An AA cell in an open plastic tray needs a sprung contact at its plus end, which also takes a soldered lead.

Datum: the cell's axis and the inner face of the tray's end wall; distances run toward the cell.

- The wall is 1.6 mm thick, with a slot 5.45 mm wide, open at the top and rounded about the axis.
- In front of the wall is a groove 1.2 mm wide, 15 mm across. Two lips over it stand 10.1 mm apart, 2.1 mm above the axis.
- The pole stands 3.3 to 3.95 mm from the wall, depending on the cell. Its pip is at most 5.5 mm across.
- Current: 0.4 A walking, 1.4 A stalled.
- Press with about 1 N or more on the shortest cell.
- The contact stays in place when the cell is out, and goes in from above by hand with its lead already soldered on.
- 100,000 a year.

Spring, terminal and fixing can all be one length of wire, so no separate plate or rivet is needed. It is coiled from 0.7 mm spring steel and nickel plated, for solder and for a clean contact.

Three zones do three jobs. The neck, 5.3 mm across, passes through the slot and stands about 2 mm outside the wall. Its turns are close wound and don't flex, so the lead can be soldered there. A flat seat coil, 10.7 mm across, drops into the groove and snaps 0.3 mm under each lip. From it a short cone rises toward the cell.

The cone's last turn is about 3.9 mm across, so it lands inside the pip. Free, it reaches 4.35 mm from the wall: 0.4 mm past the pole of the shortest cell and about 1 mm past that of the longest. The force is estimated at 1.0 N on the shortest cell and 2.7 N on a usual one, still to be measured.

The model, in build123d:

```python
"""Plus contact. Its cone is drawn 0.95 into the cell's pip, on which it presses."""

import math
from build123d import *

WIRE_D = 0.7
NECK_R, NECK_PITCH, NECK_TURNS = 2.3, 0.8, 9  # a close-wound neck of so many half turns, which takes the lead
SEAT_R = 5
SEAT_COILS = [(SEAT_R, 0), (SEAT_R, 0), (3.3, 1.6)]
PLUS_CONE = [(2.6, 0.7), (2, 0.7), (1.6, 0.65), (1.6, 0)]


def contact_turns(cone):
    """The start of a contact's wire, and each half turn as (radius, rise); z = 0 is the inside of the tray's wall."""
    reach = [NECK_R] * (NECK_TURNS + 1) + [r for r, _ in SEAT_COILS + cone]
    rises = [NECK_PITCH / 2] * NECK_TURNS + [rise for _, rise in SEAT_COILS + cone]
    return (NECK_R, 0, WIRE_D / 2 - NECK_TURNS * NECK_PITCH / 2), [((a + b) / 2, rise) for a, b, rise in zip(reach, reach[1:], rises)]


cone = PLUS_CONE

(x, _, z), turns = contact_turns(cone)
points = [(x, 0, z)]
for k, (r, rise) in enumerate(turns):
    way = (-1) ** k
    points += [(x - way * r * (1 - math.cos(t * math.pi / 6)), way * r * math.sin(t * math.pi / 6), z + rise * t / 6) for t in range(1, 7)]
    x, z = x - 2 * way * r, z + rise
with BuildPart() as contact:
    with BuildLine():
        path = Spline(*points)
    with BuildSketch(Plane(path @ 0, z_dir=path % 0)):
        Circle(WIRE_D / 2)
    sweep(path=path, is_frenet=True)

result = contact.part
```
